A 0.56 kg desk robot balances on two wheels and gets up from a leaning rest by driving them hard. Each needs a tyre; 20,000 a year in all.
- The axle runs 32.5 mm above the desk.
- Rim: seat 48.4 mm across and 17.8 mm wide, between flanges 52 mm across whose outer faces are 21.2 mm apart.
- The body's flat side is 13 mm from the rim's centre plane and must not be touched.
- Normal load 2.8 N. While it carries that, the tyre pushes along the desk with up to 1.7 N.
- A hand leaning on the robot raises the load to 28 N.
- It goes on by hand, without glue, and must not creep round the rim.
- It must not scratch a desk.

Grip decides the material: 1.7 N of push on 2.8 N of load needs a friction coefficient of 0.6. Natural rubber gives that on a clean, dry desk; dust will reduce it. The tyre is compression moulded, and the soft rubber can be pulled off the core that forms its hollow.

It is 65 mm across, set by the axle's height, and 22 mm wide, which leaves 2 mm to the body. The bore is 46.5 mm, so it is stretched by 4% on the seat and holds by its own tension. Recesses in both sides take the rim's flanges and keep it from walking off.

Between its two beads the tyre is hollow, with a 2.3 mm wall, so the tread can give a little. The tread is crowned with a 65 mm radius and has rounded shoulders. Twenty wing-shaped grooves, 0.6 mm deep, cross it.

The part in CadQuery (millimetres):

```python
"""Tyre. The axle is the Z axis; one side lies at Z = 0, and the rim's centre plane at Z = 11."""

from math import hypot, radians, sqrt, tan
import cadquery as cq

AXLE_Z = 32.5
TYRE_W = 22
RIM_R = 26
SEAT_R = 24.2
TREAD_R, GROOVES, GROOVE_W, GROOVE_DEEP, GROOVE_PHASE = 65, 20, 1, 0.6, 1
TYRE_STRETCH = 1.04
TYRE_WALL = 2.3
BEAD = (4, 54.4)


def slope(angle):
    return tan(radians(angle))


def tread(inset):
    """The tyre's crown, shoulders and side walls as a full body, so far under their surface."""
    mid = TYRE_W / 2
    shoulder = 3.6
    # the shoulder's centre, from the centre of the crown's arc
    dz = mid - shoulder
    dx = sqrt((TREAD_R - shoulder) ** 2 - dz**2)
    crown_x = AXLE_Z - TREAD_R
    # where the shoulder runs into the crown
    k = (TREAD_R - inset) / hypot(dx, dz)
    x, z = crown_x + k * dx, mid - k * dz
    return (
        cq.Workplane("XZ")
        .moveTo(0, inset)
        .lineTo(crown_x + dx, inset)
        .tangentArcPoint((x, z), relative=False)
        .threePointArc((AXLE_Z - inset, mid), (x, TYRE_W - z))
        .tangentArcPoint((crown_x + dx, TYRE_W - inset), relative=False)
        .lineTo(0, TYRE_W - inset)
        .close()
        .revolve(360, (0, 0, 0), (0, 1, 0))
    )


def tyre_hollow():
    """The room between the tyre's beads."""
    part = tread(TYRE_WALL)
    for z in (0, TYRE_W - BEAD[0]):
        part = part.cut(cq.Workplane("XY", origin=(0, 0, z)).circle(BEAD[1] / 2).extrude(BEAD[0]))
    bore = round(2 * SEAT_R / TYRE_STRETCH, 1)
    return part.union(cq.Workplane("XY").circle(bore / 2).extrude(TYRE_W))


def make_tyre():
    groove = (
        cq.Workplane(cq.Plane((-(RIM_R + 2), 0, TYRE_W / 2), (0, 0, 1), (-1, 0, 0)))
        .moveTo(8.4, 0.7)
        .threePointArc((3.6, 0.4), (0, -1.8))
        .threePointArc((-3.6, 0.4), (-8.4, 0.7))
        .lineTo(-8.4, 0.7 + GROOVE_W)
        .threePointArc((-3.6, GROOVE_W + 0.4), (0, GROOVE_W - 1.8))
        .threePointArc((3.6, GROOVE_W + 0.4), (8.4, GROOVE_W + 0.7))
        .close()
        .extrude(6)
        .cut(tread(GROOVE_DEEP))
    )

    part = tread(0).cut(tyre_hollow())
    for z, way in ((2.05, -1), (TYRE_W - 2.05, 1)):  # seats of the rim's flanges
        r = RIM_R + 0.05
        seat = cq.Solid.makeCone(r, r + 2.1 * slope(6), 2.1, cq.Vector(0, 0, z), cq.Vector(0, 0, way))
        part = part.cut(cq.Workplane(obj=seat))
    for i in range(GROOVES):
        part = part.cut(groove.rotate((0, 0, 0), (0, 0, 1), GROOVE_PHASE + i * 360 / GROOVES))
    return part


result = make_tyre()
```
